- Holds the pole of a signal lamp just in front of a cart's deck.
- Datum: the pole's axis at the top of the deck's front rail.
- Rail: its flat top lies 26 to 56 mm behind the datum, with an 8 mm nut slot along its middle, 41 mm behind. The deck's panel starts at 56 mm.
- Pole: a 17 mm thread, with a nut from below 24 mm across flats.
- A plastic box round the pole ends level with the datum; its 30 mm opening must be covered.
- The lamp weighs about 0.25 kg and is 408 mm tall. People lean on it: allow 50 N at the top, from any side.
- Rain.
- 20 a year.

The lamp is light; the hand on it is what counts. 50 N at 0.41 m is about 20 N m, and it bends the plate equally all the way from the pole's nut to the rail. The plate is narrowest at the nut's edge, 12 mm behind the pole's axis, where it is 50 mm wide. At 5 mm thick that gives 98 MPa; at 3 mm it would be 270 MPa, past the 235 MPa yield of a common steel. I use 5 mm S355, laser-cut flat and zinc plated.

Round the pole the outline has a 20 mm radius, which covers the 30 mm opening. On the rail it widens to 61 mm and stops 2 mm short of the deck panel. Two M6 screws, 34 mm apart in the rail's slot, hold it. Leaning the lamp backward loads them most, about 800 N each.

The pole's hole is 17.5 mm, free for the thread.

CAD program (FreeCAD, mm):

```python
"""Tower plate."""

import math

import FreeCAD as App
import Part
from FreeCAD import Vector

CELL = 30
TOWER_AT = (-26, 159)
TOWER_POLE = 17
TOWER_PLATE = 5
TOWER_PLATE_SCREWS = [(CELL / 2 - TOWER_AT[0], y) for y in (-26, 8)]
CLEARANCE = {3: 3.4, 4: 4.5, 5: 5.5, 6: 6.6, 8: 9, 10: 11}


def polar(radius, angle):
    return Vector(radius * math.cos(math.radians(angle)), radius * math.sin(math.radians(angle)), 0)


def hull(*circles):
    """The taut outline round circles (x, y, radius), which are given anticlockwise."""
    pairs = list(zip(circles, circles[1:] + circles[:1]))
    normals = [math.degrees(math.atan2(b[1] - a[1], b[0] - a[0]) - math.acos((a[2] - b[2]) / math.dist(a[:2], b[:2]))) for a, b in pairs]
    edges = []
    for (a, b), before, after in zip(pairs, normals[-1:] + normals, normals):
        start, end = Vector(a[0], a[1], 0), Vector(b[0], b[1], 0)
        edges.append(Part.makeCircle(a[2], start, Vector(0, 0, 1), before, before + (after - before) % 360))
        edges.append(Part.makeLine(start + polar(a[2], after), end + polar(b[2], after)))
    return Part.Face(Part.Wire(edges))


rear, front = CELL - 2 - TOWER_AT[0], 2 - TOWER_AT[0]
outline = hull((0, 0, 20), (front + 3, -38, 3), (rear - 3, -38, 3), (rear - 3, 17, 3))
plate = outline.extrude(Vector(0, 0, TOWER_PLATE))

holes = [Part.makeCylinder(TOWER_POLE / 2 + 0.25, TOWER_PLATE)]
for x, y in TOWER_PLATE_SCREWS:
    holes.append(Part.makeCylinder(CLEARANCE[6] / 2, TOWER_PLATE, Vector(x, y, 0)))

result = plate.cut(holes)
Part.show(result)
```
